Design the arm that carries one corner post of a delivery robot's upper body out from the chassis side. With the post's axis and the deck's underside as datum, the side's outer face is 100 mm inboard, backed by cross members about 21 mm before and behind the axis (at the two rear corners the rear one stands 31 mm behind it); the post stands on the 2.28 mm deck and is held from below by one M6 screw, and from 32 mm outside the side a wheel-arch liner lies beneath, its top 40 mm down at 22 mm toward the axle and falling away at 35 degrees toward the robot's end. The post brings about 150 N at rest and 450 N at a kerb lip, in road spray; 240 are needed a year.

At 100 mm from the side, 450 N makes 45 N m at the root. A flat bar would sag, so this is a channel with its web up against the deck: 44 mm wide, 40 mm deep at the root, from 2.28 mm steel. Its section modulus there is about 1,750 mm³, so the stress is only 26 MPa.

The bending pushes the lower edges of the legs into the thin chassis side. The legs therefore stand 44 mm apart over their outsides, in line with the cross members 21 mm off the axis; at the rear corners one leg stands about 10 mm off its member. Toward the tip they taper from 40 to 18 mm. Full-depth legs would touch the arch liner; the taper leaves about 3.7 mm.

One laser blank with two bends makes it. It is welded on and coated with the chassis, and a 6.6 mm hole takes the post's screw.

The model, in CadQuery:

```python
"""Outrigger. Carries a post of the upper frame; drawn about that post."""

import cadquery as cq

T_SHEET = 2.28
CLEAR = {3: 3.4, 4: 4.5, 5: 5.5, 6: 6.6, 8: 9}  # ISO 273 clearance holes

SIDE_X = 150
POST_X = 250
OUTRIGGER_HALF = 22

root, half = SIDE_X - POST_X, OUTRIGGER_HALF


def block(width, top, r):
    """A bar from the root to the tip, its two upper long edges rounded."""
    return (
        cq.Workplane("XY", origin=(root, 0, -40))
        .box(14 - root, width, 40 + top, centered=(False, True, False))
        .edges("|X and >Z")
        .fillet(r)
    )


channel = block(2 * half, 0, 2 * T_SHEET).cut(
    block(2 * (half - T_SHEET), -T_SHEET, T_SHEET)
)

taper = (
    cq.Workplane("XZ")
    .polyline([(root + 10, -40), (14, -40), (14, -18)])
    .close()
    .extrude(half, both=True)
)

post_hole = cq.Workplane("XY").circle(CLEAR[6] / 2).extrude(-T_SHEET)

result = channel.cut(taper).cut(post_hole)
```
